Between a server's drive bays and the fans above them lies one deck; 3,000 a year. Datum: centre line, chassis front, underside (x, y, z; mm).

- Side walls: x = ±217.8, with 3.3 rivet holes at y = 66, z = 51.5.
- Drive partitions end at z = 44. Their 3 mm lugs come up at x = 0, ±72.75, ±145.5, y = 20 and 105.
- Fan partitions start at z = 45. Their lugs go down at x = ±43.6, ±130.8, y = 32 and 62.
- All lugs are spread to 5.4, flush with the far face.
- Fan handles' toes, 1 thick, pass down 1.2 to 2.2 either side of each fan partition and at x = ±215.8 to 216.8. Shut, they fill y = 5 to 9 and must catch on an edge ahead; they need space to y = 20.
- Drive lamps: 1.5 light pipes at z = 40.2, at the bay centres x = ±36.375, ±109.125, ±181.875 and 4.2 to their left. The shelf below ends at z = 38.2.
- A circuit board stands at y = 124.

The partitions leave exactly 1 mm between z = 44 and 45, so the deck is 1 mm galvanised steel, punched on a turret and bent on a press brake.

Lug holes are countersunk to 5.6 on top for the drive partitions and underneath for the fan partitions. Each lug can then be staked flush, and neither trays nor fans meet a head.

The front edge turns down to z = 38.3, just above the shelf. This strip stiffens the edge and carries the lamp openings, in a row of 54 slots of 2.6 × 1.6 mm.

Slots 6.4 wide at the fan partitions, and notches at both ends, take the handles' toes. They begin at y = 4.6, which leaves 0.4 mm of play to a shut toe.

Two lugs of 20 mm width turn up at the sides for the wall rivets. The deck ends at y = 120, 4 mm clear of the board.

The part in CadQuery (millimetres):

```python
"""Fan deck."""

import cadquery as cq

WIDTH = 438
BASE_T, SHEET, THIN = 1.2, 1.0, 0.8
OUT = WIDTH / 2
IN = OUT - BASE_T
RIVET_HOLE = 3.3
DECK_RIVET = (66, 51.5)
TENON_SINK = 5.6
BAY_PITCH = 72.75
ROW_PITCH = 18.5
BAY_X = [(i - 2.5) * BAY_PITCH for i in range(6)]
DIVIDER_X = [(i - 2) * BAY_PITCH for i in range(5)]
SHELF_Z = [BASE_T + ROW_PITCH * (row + 1) - THIN for row in range(2)]
DIVIDER_TABS = (20, 105)
DECK_Z = 45
DECK_REAR = 120
CELL_PITCH = 87.2
CELL_WALL_X, CELL_TABS = [(i - 1.5) * CELL_PITCH for i in range(4)], (32, 62)
STRIP_Z = SHELF_Z[1] + THIN + 0.1
STRIP_HOLES = [(x + 4.2 * i, STRIP_Z + 1.9) for x in BAY_X for i in range(-1, 8)]
HANDLE_PIVOT = (7, -31.5)

under, toe = DECK_Z - SHEET, (HANDLE_PIVOT[0] - 2.4, HANDLE_PIVOT[0] + 13)
toe_y, toe_length = (toe[0] + toe[1]) / 2, toe[1] - toe[0]
bend = 2 * SHEET  # outer radius of the folds
flange_top = DECK_Z + 13

# deck sheet with its front lip folded down
deck = (
    cq.Workplane("YZ")
    .moveTo(DECK_REAR, DECK_Z)
    .lineTo(bend, DECK_Z)
    .tangentArcPoint((0, DECK_Z - bend), relative=False)
    .lineTo(0, STRIP_Z)
    .lineTo(SHEET, STRIP_Z)
    .lineTo(SHEET, DECK_Z - bend)
    .tangentArcPoint((bend, under), relative=False)
    .lineTo(DECK_REAR, under)
    .close()
    .extrude(IN - 0.2, both=True)
)

# side notches, around the rivet flanges and at the toes
notches = (
    cq.Workplane("XY", origin=(0, 0, under))
    .pushPoints([(-IN, DECK_RIVET[0]), (IN, DECK_RIVET[0])])
    .rect(6, 24)
    .extrude(SHEET)
)
side_toes = (
    cq.Workplane("XY", origin=(0, 0, under))
    .pushPoints([(-IN, toe_y), (IN, toe_y)])
    .rect(6, toe_length)
    .extrude(SHEET)
)
deck = deck.cut(notches).cut(side_toes)

# rivet flanges folded up at both sides
flanges = (
    cq.Workplane("XZ", origin=(0, DECK_RIVET[0], 0))
    .moveTo(-IN, flange_top)
    .lineTo(-IN, under + bend)
    .tangentArcPoint((-IN + bend, under), relative=False)
    .lineTo(IN - bend, under)
    .tangentArcPoint((IN, under + bend), relative=False)
    .lineTo(IN, flange_top)
    .lineTo(IN - SHEET, flange_top)
    .lineTo(IN - SHEET, under + bend)
    .tangentArcPoint((IN - bend, DECK_Z), relative=False)
    .lineTo(-IN + bend, DECK_Z)
    .tangentArcPoint((-IN + SHEET, under + bend), relative=False)
    .lineTo(-IN + SHEET, flange_top)
    .close()
    .extrude(10, both=True)
)
deck = deck.union(flanges)

rivet_holes = (
    cq.Workplane("YZ")
    .pushPoints([DECK_RIVET])
    .circle(RIVET_HOLE / 2)
    .extrude(OUT, both=True)
)
strip_windows = (
    cq.Workplane("XZ")
    .pushPoints(STRIP_HOLES)
    .rect(2.6, 1.6)
    .extrude(2, both=True)
)
deck = deck.cut(rivet_holes).cut(strip_windows)

# tenon holes, countersunk from above for the dividers and from below for the cell walls
deck = (
    deck.copyWorkplane(cq.Workplane("XY", origin=(0, 0, DECK_Z)))
    .pushPoints([(x, y) for x in DIVIDER_X for y in DIVIDER_TABS])
    .cskHole(RIVET_HOLE, TENON_SINK, 120)
)
underside = cq.Plane(origin=(0, 0, under), xDir=(1, 0, 0), normal=(0, 0, -1))
deck = (
    deck.copyWorkplane(cq.Workplane(underside))
    .pushPoints([(x, -y) for x in CELL_WALL_X for y in CELL_TABS])
    .cskHole(RIVET_HOLE, TENON_SINK, 120)
)

# the handles' toes hook in here
toe_slots = (
    cq.Workplane("XY", origin=(0, 0, under))
    .pushPoints([(x, toe_y) for x in CELL_WALL_X])
    .rect(6.4, toe_length)
    .extrude(SHEET)
)
deck = deck.cut(toe_slots)

result = deck
```
